A walking exoskeleton hangs both legs from one crosspiece behind the pelvis. Measure in mm from the middle of its front face.

- A back post bolts to the front face by four M6 screws, 14 up and down, 24 left and right.
- A flat arm, 64 high and 7 thick, slides 61.5 out of each end, its front face 6 rearward. Plastic guides hold its edges: 62 to 112 sideways, 20 to 34 up and down, 4 to 20 rearward.
- An 8 mm dial shaft turns 79.2 to the right. Its racks lie 13 to 19.8 rearward, under a plate at 20, which has an opening 104 wide and 52 high in its middle.
- An M6 hand screw clamps each arm's top edge, 104 sideways and 9.5 rearward.
- 4 mm stop pins: 100 left, 11 down; 100 right, 11 up.
- Outer cover: 87 high inside; four M4 screws at 38 up and down, 77 sideways.
- Each arm brings 55 N m in its own plane and 27 N m of twist.
- Indoor use; 100 a year.

The arms need a straight, stiff channel, so I mill one from 6061 plate, 232 by 84 by 20 mm, and anodise it. The floor is 5.5 mm thick, leaving 0.5 mm under the arms. The post's screw heads must therefore sink into it.

Each guide lies in a recess 1.5 mm deeper than the floor, closed at both ends, so it can't creep out with the arm. The 55 N m presses on a guide's end with about 55 / 0.033 = 1.67 kN, acting 5.5 mm above the recess. An 8 mm wall, counting 19 mm of its length beside the clamp's hole, sees 9.2 N m / 203 mm³ = 45 MPa. That is low for 6061, and 8 mm also gives the M6 clamp enough thread.

Twelve M4 threads along the two walls take the rear plate, which closes the channel into a box over the guides. Between them, at the plate's opening, the open channel takes the twist alone: 27,000 N mm × 8 mm / 9,600 mm⁴ = 22.5 MPa of shear, which is low too.

The part in FreeCAD (millimetres):

```python
"""Beam. X is up, Y to the wearer's left, Z rearward; the middle of the front face is at (0, 0, 202)."""

import math
import FreeCAD as App
import Part
from FreeCAD import Vector


def pairs(xs, y):
    """A point on each side of the middle at every x."""
    return [(x, s * y) for x in xs for s in (1, -1)]


LEFT, RIGHT = 1, -1
SIDES = {LEFT: "left", RIGHT: "right"}
LEAD_IN = 0.4
CLEAR = {3: 3.4, 4: 4.5, 5: 5.5, 6: 6.6, 8: 9}
SUNK_HEAD = 2.24  # ISO 10642, times the thread
DOWEL_D = 4
BEAM_HALF = 116
BEAM_HIGH = 42
BEAM_WALL = 8
BEAM_Z = (202, 207.5, 222)
SIDE_ARM_Z = (208, 215)
LINER_X = (20, BEAM_HIGH - BEAM_WALL)
LINER_Y = (62, 112)
LINER_Z = 206
LINER_R = 4
RACK_M = 0.8
WIDTH_STOP = (-11, 100)
DIAL_Y = -31.5 * math.pi * RACK_M
DIAL_SHAFT = 8
WALL_LINES = (BEAM_WALL / 2 - BEAM_HIGH, BEAM_HIGH - BEAM_WALL / 2)
POST_SCREWS = pairs((-14, 14), 24)
BEAM_SCREWS = [p for y in (64, 90, 111) for p in pairs(WALL_LINES, y)]
BEAM_COVER_SCREWS = pairs(WALL_LINES, 77)
WIDTH_KNOB_Y = 104
WIDTH_KNOB_Z = sum(SIDE_ARM_Z) / 2
KNOB_THREAD = 6


def box(x0, x1, y0, y1, z0, z1, r=0):
    """A box between two corners, its upright edges rounded by r."""
    x0, x1 = sorted((x0, x1))
    y0, y1 = sorted((y0, y1))
    block = Part.makeBox(x1 - x0, y1 - y0, z1 - z0, Vector(x0, y0, z0))
    if r:
        upright = [e for e in block.Edges if e.BoundBox.ZLength > (z1 - z0) / 2]
        block = block.makeFillet(r, upright)
    return block


def holes(points, d, z0, z1):
    return [Part.makeCylinder(d / 2, z1 - z0, Vector(x, y, z0)) for x, y in points]


def seats(points, d, mouth, floor, lead=LEAD_IN):
    """Bores with a 45 degree lead-in at the mouth."""
    bores = []
    for x, y in points:
        bore = Part.makeCylinder(d / 2, mouth - lead - floor, Vector(x, y, floor))
        cone = Part.makeCone(d / 2, d / 2 + lead, lead, Vector(x, y, mouth - lead))
        bores.append(bore.fuse(cone))
    return bores


def countersinks(points, thread, mouth, floor):
    return seats(points, CLEAR[thread], mouth, floor, (SUNK_HEAD * thread - CLEAR[thread]) / 2)


WIDTH_STOPS = [(s * WIDTH_STOP[0], s * WIDTH_STOP[1]) for s in SIDES]


def make_beam():
    front, floor, back = BEAM_Z
    beam = box(-BEAM_HIGH, BEAM_HIGH, -BEAM_HALF, BEAM_HALF, front, back, 3)
    beam = beam.cut(box(-LINER_X[1], LINER_X[1], -BEAM_HALF - 1, BEAM_HALF + 1, floor, back + 1))
    for sx, sy in pairs((1, -1), 1):
        beam = beam.cut(box(sx * (LINER_X[0] - LINER_R), sx * LINER_X[1],
                            sy * LINER_Y[0], sy * LINER_Y[1], LINER_Z, floor, LINER_R))
    beam = beam.removeSplitter()

    cuts = seats([(0, DIAL_Y)], DIAL_SHAFT, floor, front)
    cuts += seats(WIDTH_STOPS, DOWEL_D, floor, front)
    cuts += countersinks(POST_SCREWS, 6, floor, front)
    cuts += holes(BEAM_SCREWS, 4, front, back)
    cuts += holes(BEAM_COVER_SCREWS, CLEAR[4], front, back)
    cuts += [Part.makeCylinder(KNOB_THREAD / 2, BEAM_HIGH - LINER_X[1],
                               Vector(LINER_X[1], s * WIDTH_KNOB_Y, WIDTH_KNOB_Z), Vector(1, 0, 0))
             for s in SIDES]
    for tool in cuts:
        beam = beam.cut(tool)
    return beam.removeSplitter()


result = make_beam()
Part.show(result)
```
